- Hangs a small camera under a drone's nose so that it can be tilted by hand from level to straight down and stays where it is put.
- Datum: the middle of the tilt axis, which runs across; heights upward, depths rearward.
- Body: two bosses with 1 mm pilots end at 11.4 mm height, 10.8 mm either side and 7.1 mm behind. The body's front wall is 10.3 mm behind.
- Camera case, about 4 g: closes round the bracket from front and rear. It swings up to 8.6 mm above the axis, and its drums end 12.5 mm either side.
- Each drum has a mouth, 7.8 mm wide and 1.3 mm deep, for an O-ring of 6 x 1 mm. Behind it a 1.1 mm web has a 3.2 mm eye, and a quarter opening of 3.2 mm radius to limit the tilt.
- A ribbon rises behind the case in the middle.
- Nose-first falls of 1.5 m.
- 300,000 a year.

Friction has to hold the camera and hard stops must end the tilt, all in one piece. I mould a yoke in ABS: a top plate 1.4 mm thick, 10 mm above the axis, and two cheeks, 32.4 mm across in all.

Each cheek carries a trunnion. Its 3 mm journal turns in the case's eye. A 6.25 mm collar stretches the O-ring, and the gap to the mouth is (7.8 - 6.25) / 2 = 0.78 mm, so the 1 mm cord is squeezed by 22 %. A key 1.2 mm thick on each journal swings in the quarter opening and stops at level and at 90 degrees.

In a fall the cheeks would bend back. A heel on each stops 0.3 mm short of the body's wall and leans on it. The plate has an 8 mm notch at the rear for the ribbon.

The mould opens fore and aft, which frees trunnions, keys and cheeks. Only the two 1.5 mm screw holes lie across that pull and need slides.

The part in OpenSCAD (millimetres):

```openscad
// Camera bracket. Its own z looks forward and its y upward, from the tilt axis.

$fn = 96;

DRAFT = 0.7;
SMALL_CLEAR = 1.5;
TILT_Y = -53;
TILT_Z = 18.5;
DRUM_X = 12.5;
CHEEK_R = 4.7;
CHEEK_X = [13.25, 16.2];
TRUNNION_R = 1.5;
KEY_W = 1.2;
KEY_R = 3;
RING_COLLAR = 6.25;
RING_SEAT = 1.3;
BRACKET_Z = [28.5, 29.9];
BRACKET_SCREW = [10.8, -45.9];

low = BRACKET_Z[0] - TILT_Z;
top = BRACKET_Z[1] - TILT_Z;
back = -9.2;
floor_x = DRUM_X - RING_SEAT;
collar = RING_COLLAR / 2;

// A drafted block that has these sizes at z0, leaning in on its way to z1.
module rib(x0, x1, y0, y1, z0, z1, angle = DRAFT) {
    h = abs(z1 - z0);
    lean = 2 * h * tan(angle);
    size = [x1 - x0, y1 - y0];
    translate([(x0 + x1) / 2, (y0 + y1) / 2, z0])
        mirror([0, 0, z1 < z0 ? 1 : 0])
            linear_extrude(height = h, scale = [1 - lean / size[0], 1 - lean / size[1]])
                square(size, center = true);
}

// A feature of the +x side, and its mirror image.
module pair() {
    children();
    mirror([1, 0, 0]) children();
}

module cheek(depth) {
    intersection() {
        rotate([90, 0, 90]) cylinder(r = CHEEK_R, h = 20);
        rib(CHEEK_X[0], CHEEK_X[1], -6, 6, 0, depth);
    }
}

module trunnion() {
    rotate([0, 90, 0])
        rotate_extrude()
            polygon([
                [0, floor_x - 1.4],
                [TRUNNION_R, floor_x - 1.4],
                [TRUNNION_R, floor_x + 0.1],
                [collar - 0.15, floor_x + 0.1],
                [collar, floor_x + 0.3],
                [collar, DRUM_X],
                [collar + 0.6, DRUM_X],
                [collar + 0.6, CHEEK_X[0] + 0.3],
                [0, CHEEK_X[0] + 0.3]
            ]);
}

module key() {
    translate([floor_x - 1.4, -KEY_W / 2, 0.1 - KEY_R])
        cube([1.7, KEY_W, KEY_R - 0.1]);
}

module bracket_holes() {
    pair()
        translate([BRACKET_SCREW[0], low - 0.5, TILT_Y - BRACKET_SCREW[1]])
            rotate([-90, 0, 0])
                cylinder(d = SMALL_CLEAR, h = 3);
}

difference() {
    union() {
        for (side = [[6, 2], [-6, back]]) {
            depth = side[0];
            ahead = side[1];
            pair() {
                cheek(depth);
                rib(CHEEK_X[0] + 0.3, CHEEK_X[1] - 0.4, depth > 0 ? 0 : -2, top - 0.3, 0, ahead);
            }
            rib(0.9 - CHEEK_X[1], CHEEK_X[1] - 0.9, low, top, 0, ahead, 0.55);
        }
        pair() {
            // trunnions, each with a collar and a shoulder for its O-ring and a key that ends the tilt
            trunnion();
            // heels that lean on the shell in a knock
            rib(CHEEK_X[0] + 0.5, CHEEK_X[1] - 0.6, -1.8, 1, back + 0.5, back - 0.8);
            key();
        }
    }
    // notch for the ribbon
    rib(-4, 4, low - 1, top + 1, -4, back - 1, -DRAFT);
    bracket_holes();
}
```
